The front of a precision spindle head needs a fixed part that retains the front bearings, carries the nose seal and gives a rotating degree dial a line to be read against. Measured from the head's front face, the two bearings' 80 mm outer rings begin 4 mm inside an 80 mm bore and back onto its shoulder, and the 168 mm dial turns with its back 13.3 mm in front. A 58 mm spindle collar runs through the middle in a 58 x 72 x 8 lip seal.

Four M5 threads, 14 mm deep, lie on a 94 mm circle at 45 degrees to the vertical. A spring pushes the bearings forward with 200 N. Oil and iron dust reach this area, and the operator reads from the upper left, 30 degrees from the top. We need 200 a year.

The part has to be a clamp, a seal housing and a scale mark on one axis, so I turn it from C45 and cut the spigot and seal seat in one chucking.

The spigot is 79.96 mm across for the 80 mm bore. I turn it 4.02 mm long, 0.02 mm more than the bearing's nominal depth, to grip the outer rings before the flange seats. That length alone can miss them by 0.48 mm, since each of the two bearings may be 0.25 mm narrower than nominal. So at assembly the flange's back is faced, by up to 0.5 mm, until the spigot stands 0.02 mm longer than the depth measured in its own head, and the ring stays with that head. Narrow bearings let the spindle and its dial sit back by as much, so this keeps the gap to the dial as well. Its 72 mm seal pocket leaves 2 mm between the seal and the bearings. In front, a 59 mm opening clears the collar by 0.5 mm a side and keeps coarse dust off the lip.

The flange matches the dial's 168 mm, so its reading line meets the dial's lines at the rim. At 13 mm thick, or down to 12.5 mm where it is faced for narrow bearings, it leaves a 0.3 mm running gap. Counterbores 5.5 mm deep sink the M5 heads below the face, clear of the dial. A 60 degree point engraves the reading line 0.2 mm deep.

CAD program (build123d, mm):

```python
"""Index ring. Its spigot clamps the outer rings of the front bearings against the housing's shoulder.

z = 0 is the face towards the dial, 13 mm in front of the head's front face. Seen from the front, z runs into the head, x to the right and y down.
"""

from math import cos, radians, sin
from build123d import *

CUT = Mode.SUBTRACT
RUN = 0.04
TIGHT = 0.02
BREAK = 0.4  # on cut edges that a hand meets
BORE_D = 80
SEAL_D = 72
SEAL_T = 8
RING_PCD = 94
RING_D = 168
INDEX_T = 13  # before the back is faced, by up to 0.5, to suit the bearings in its own head; its rim is then chamfered again
INDEX_ANGLE = 60
TICK_DEEP = 0.2
COLLAR_D = 58
FRONT_Y = 4
BRAKE_PCD = 112


def polar(r, angle):
    return Vector(r * cos(radians(angle)), r * sin(radians(angle)))


def half_section(*corners):
    """The half section of a turned piece: (diameter, z) or (diameter, z, chamfer) at each corner."""
    at = [Vector(c[0] / 2, 0, c[1]) for c in corners]
    points = []
    for k, c in enumerate(corners):
        sides = (at[k - 1], at[(k + 1) % len(at)])
        points += [at[k] + (s - at[k]).normalized() * c[2] for s in sides] if len(c) > 2 else [at[k]]
    return Face(Wire.make_polygon(points))


class Turned(BasePartObject):
    """A half section revolved about z."""

    def __init__(self, *corners, mode=Mode.ADD):
        super().__init__(Solid.revolve(half_section(*corners), 360, Axis.Z), mode=mode)


def facing(at, way, x_dir=None):
    """A place whose z points that way."""
    return Location(Plane(origin=at, x_dir=x_dir, z_dir=way))


RING_SCREWS, BRAKE_SCREWS = ([polar(pcd / 2, a) for a in range(45, 360, 90)] for pcd in (RING_PCD, BRAKE_PCD))


def tick(angle):
    """The section of a line that a 60 degree point engraves on the rim of a ring."""
    return [polar(RING_D / 2 - TICK_DEEP, angle) + polar(r, angle + a) for r, a in ((0, 0), (1, -30), (1, 30))]


SEAL_Y = FRONT_Y - 2 - SEAL_T

end, floor = INDEX_T + FRONT_Y + TIGHT, INDEX_T + SEAL_Y
with BuildPart() as p:
    Turned((COLLAR_D + 1, 0, BREAK), (RING_D, 0, BREAK), (RING_D, INDEX_T, 0.5), (BORE_D - RUN, INDEX_T), (BORE_D - RUN, end, 0.5),
           (SEAL_D, end, 0.5), (SEAL_D, floor), (COLLAR_D + 1, floor))
    with Locations(*[facing(at, (0, 0, -1)) for at in RING_SCREWS]):
        CounterBoreHole(2.75, 5, 5.5, INDEX_T)
    with BuildSketch():
        Polygon(*tick(180 + INDEX_ANGLE), align=None)
    extrude(amount=INDEX_T, mode=CUT)

result = p.part
```
